A small bevel-gear shaft runs in a robot's wrist on two ball bearings 6000 (10 × 26 × 8 mm). Both are in one straight bore of 25.99 mm. A shoulder at one end of the bore and a circlip at the other hold the outer rings, and the faces of the bearings that look at each other are 24 mm apart.

I need the piece that fills this distance and passes thrust from one outer ring to the other. The shaft between the bearings is 10 mm thick and turns at up to 3,750 rpm. Inner rings and shaft must stay untouched. Thrust from the gear stays below 50 N. The wrist is swung fast, so grams count. One per robot, 1,000 a year.

With less than 50 N to carry, weight and clean contact matter more than strength. The spacer is a plain tube of 6061-T6, turned and drilled from bar.

The outside is 25.9 mm. In the 25.99 mm bore this leaves 0.09 mm, so it slides in by hand yet can't tilt. The inside is 22 mm, which keeps the ends on the outer rings and gives the turning shaft 6 mm of air all round.

The wall is 1.95 mm thick, an area of about 147 mm². At 50 N the stress is 0.3 MPa, so a heavier wall would serve nothing. Length is 24 mm, to match the distance between the bearings. Both outer edges have a 0.5 mm chamfer, which helps the tube start in the bore and keeps their burrs off the rings. The two edges of the inside have a 0.2 mm chamfer, because a burr on a sharp edge there would stand against a ring or drop among its balls. Between the chamfers each end keeps a flat 1.25 mm wide. It weighs about 9.5 g.

CAD program (build123d, mm):

```python
"""Bearing spacer."""

from build123d import *

LEAD = 0.5  # lead-in chamfer of seats and spigots
PULLEY_W = 13
DRIVEN_AT = 27
FLOOR_Y = 63
SMALL_BEARING = (10, 26, 8)
MITRE_BACK = 28
SHAFT_END = FLOOR_Y + DRIVEN_AT


def spin(profile, on=Plane.XY, mode=Mode.ADD):
    """Revolves corners (radius, height) or (radius, height, fillet) about a plane's normal."""
    with BuildSketch(Plane(on.origin, on.x_dir, -on.y_dir)) as half:
        Polygon(*[p[:2] for p in profile], align=None)
        for r, h, radius in (p for p in profile if len(p) == 3):
            fillet(half.vertices().sort_by_distance((r, h))[0], radius)
    revolve(half.sketch, Axis(on.origin, on.z_dir), mode=mode)


def steps(*lands, lead=LEAD):
    """The outside of a turned piece from lands (diameter, from, to), with a lead-in on each outer corner."""
    corners = []
    for k, (d, low, high) in enumerate(lands):
        under, over = (lands[j][0] if 0 <= j < len(lands) else 0 for j in (k - 1, k + 1))
        corners += [(d / 2 - lead, low), (d / 2, low + lead)] if d - under > 2 * lead else [(d / 2, low)]
        corners += [(d / 2, high - lead), (d / 2 - lead, high)] if d - over > 2 * lead else [(d / 2, high)]
    return corners


def turned(outside, bore=0):
    """Revolves an outside round a plain bore."""
    spin([(bore / 2, outside[0][1]), *outside, (bore / 2, outside[-1][1])])


TRUNNION_END = SHAFT_END - PULLEY_W - 1
BEVEL_SEAL = 4
COLLAR_END, CLIP_AT = MITRE_BACK + 2, TRUNNION_END - BEVEL_SEAL - 2
BEARING_GAP = CLIP_AT - COLLAR_END - 2 * SMALL_BEARING[2]
BUSH_OUTSIDE, BUSH_BORE = steps((SMALL_BEARING[1] - 0.1, 0, BEARING_GAP)), 22
BUSH_EDGE = 0.2  # chamfer inside, keeps burrs off the rings and out of the balls

with BuildPart() as part:
    turned(BUSH_OUTSIDE, BUSH_BORE)
    chamfer(part.edges().filter_by(GeomType.CIRCLE).sort_by(SortBy.RADIUS)[:2], BUSH_EDGE)

result = part.part
```
